- Job: the outboard side of a payload frame under a drone. It joins two long rails and carries a strut that reaches down to the landing leg.
- The long rails, the strut and its diagonal stay are 20 mm square with 6 mm slots, and their M4 slot nuts, in-slot corner connectors and end caps must fit here.
- Measured from the front end, the long rails butt against the inboard face with their axes at 10 and 150 mm. The strut butts against the underside at 80 mm.
- Each of the three is held by an M5 button screw in its own end. The heads lie in this part's slots, and a 3 mm key must reach them from the far side.
- Under it, M4 slot nuts hold a diagonal stay at 18 mm and a payload cradle at 50 mm.
- The leg pushes the strut fore and aft with up to 220 N, about 190 mm below this part.
- 600 are needed each year, for outdoor use.

Sawn 20 mm slotted profile in 6063-T6 gives every neighbour its slot without any machining. At 160 mm long, its ends are flush with the outer faces of the two long rails.

The three screws hide their heads in the slots. What they need is a way in for the key: 4.2 mm holes right through the rail, crosswise at 10 and 150 mm and from the top at 80 mm. A 3 mm hexagon key measures 3.5 mm over its corners and passes.

The leg's push turns the rail with 220 x 190 = 41,800 N mm. The long rails, 140 mm apart, hold that with 300 N each, which bends the rail at the strut with 300 x 70 = 21,000 N mm. On a section of about 710 mm³ at the key hole that is 30 MPa.

The stay and the cradle clamp to slot nuts, so they need no holes and can be shifted to fit. The ends stay untapped, since nothing screws into them. Anodising protects the rail outdoors.

The model, in OpenSCAD:

```openscad
// Outer rail. It runs along z from its front end, and its top faces -y.

$fn = 96;

PROFILE = 20;
PROFILE_R = 2;
CORE_D = 4.2;
SLOT_W = 6;
SLOT_DEPTH = 6.1;
LIP = 1.8;  // inside of the slot
CAVITY_W = 11;
CAVITY_DEPTH = 3.4;
HALF = PROFILE / 2;
FRAME_DEPTH = 160;
FRONT_Y = HALF;
REAR_Y = FRAME_DEPTH - HALF;
STRUT_Y = FRAME_DEPTH / 2;
KEY_HOLE = 4.2;
SLOT_R = 0.4;  // edges of the slot's mouth
eps = 0.01;

// Points of a quarter circle, counterclockwise from angle start.
function arc(centre, r, start) =
    let (steps = $fn / 4)
    [for (i = [0:steps])
        let (a = start + 90 * i / steps)
        centre + r * [cos(a), sin(a)]];

// One side of the slotted profile, with its slot and the corner after it.
function quarter() =
    let (
        floor_x = HALF - SLOT_DEPTH,
        cavity = HALF - CAVITY_DEPTH,
        floor_y = CAVITY_W / 2 - cavity + floor_x
    )
    concat(
        arc([HALF - SLOT_R, -SLOT_W / 2 - SLOT_R], SLOT_R, 0),
        [
            [HALF - LIP, -SLOT_W / 2],
            [HALF - LIP, -CAVITY_W / 2],
            [cavity, -CAVITY_W / 2],
            [floor_x, -floor_y],
            [floor_x, floor_y],
            [cavity, CAVITY_W / 2],
            [HALF - LIP, CAVITY_W / 2],
            [HALF - LIP, SLOT_W / 2]
        ],
        arc([HALF - SLOT_R, SLOT_W / 2 + SLOT_R], SLOT_R, -90),
        arc([HALF - PROFILE_R, HALF - PROFILE_R], PROFILE_R, 0)
    );

module profile() {
    difference() {
        polygon([
            for (t = [[1, 0], [0, 1], [-1, 0], [0, -1]], p = quarter())
                [p.x * t[0] - p.y * t[1], p.x * t[1] + p.y * t[0]]
        ]);
        circle(d = CORE_D);
    }
}

difference() {
    linear_extrude(FRAME_DEPTH) profile();

    for (z = [FRONT_Y, REAR_Y])
        translate([-HALF - eps, 0, z])
            rotate([0, 90, 0])
                cylinder(d = KEY_HOLE, h = PROFILE + 2 * eps);

    translate([0, -HALF - eps, STRUT_Y])
        rotate([-90, 0, 0])
            cylinder(d = KEY_HOLE, h = PROFILE + 2 * eps);
}
```
